A 12 mm lead screw ends free inside a hollow rod that slides over it. Design the piece that goes on the screw's tip. It keeps the tip from rattling in the rod, and it keeps the bronze nut from ever running off the thread.

The datum is the screw's end face, 10 mm across inside its chamfer, with an M4 thread 9 mm deep on the axis. The rod's bore is 18 mm, steel, and both slides and turns relative to the screw at up to 180 rpm. With the rod home, the next part inside it is 16 mm beyond the datum. The nut's end face is a ring from 13 to 18.6 mm across. It normally stops 10 mm short, but should the end buffer be missing, the piece must take 2,500 N once. Greased, 10,000 a year.

This is a washer that doubles as a loose bearing, so I turn it from C360 brass bar, which cuts fast and won't score the steel rod.

It is 17.6 mm across, 0.2 mm clear of the bore all round: enough to run freely and still catch the tip. That is also far wider than the 12 mm thread, so the nut can't pass.

An M4 countersunk screw holds it, with its head flush in a 9 mm countersink. Its thread and the countersink get anaerobic locker, on clean metal before any grease: the lead screw is right-handed, so as the rod extends, its rub, and the nut should it hit, drag the disc the way that undoes the M4 screw. At 5 mm thick the disc leaves 7 mm of a 12 mm screw in the thread. If the nut did hit it at 2,500 N, shear round the screw's head would be 2,500 / (π x 9 x 5) = 18 MPa, and the screw itself would see 2,500 / 8.8 = 285 MPa. Both rims are chamfered, the front one by 1 mm, so that the rod slips over it.

CAD program (build123d, mm):

```python
"""Tip stop."""

from build123d import *

MOUNT_CLEAR = 4.5
CSK_M4_D = 9
STOP_D = 17.6
STOP_T = 5


def outline(points, plane=Plane.XY):
    with BuildSketch(plane) as sketch:
        with BuildLine():
            Polyline(*points, close=True)
        make_face()
    return sketch.sketch


def half_section(points, frame=Plane.XY):
    """Half the section of a round piece, from (radius, z) points; it is revolved about the frame's z."""
    return outline(points, Plane(frame.origin, x_dir=frame.x_dir, z_dir=-frame.y_dir))


STOP_OUT = [(STOP_D / 2 - 0.3, 0), (STOP_D / 2, 0.3), (STOP_D / 2, STOP_T - 1), (STOP_D / 2 - 1, STOP_T)]
STOP_IN = [(CSK_M4_D / 2, STOP_T), (MOUNT_CLEAR / 2, STOP_T - (CSK_M4_D - MOUNT_CLEAR) / 2), (MOUNT_CLEAR / 2, 0)]

with BuildPart() as stop:
    revolve(half_section(STOP_OUT + STOP_IN), Axis.Z)

result = stop.part
```
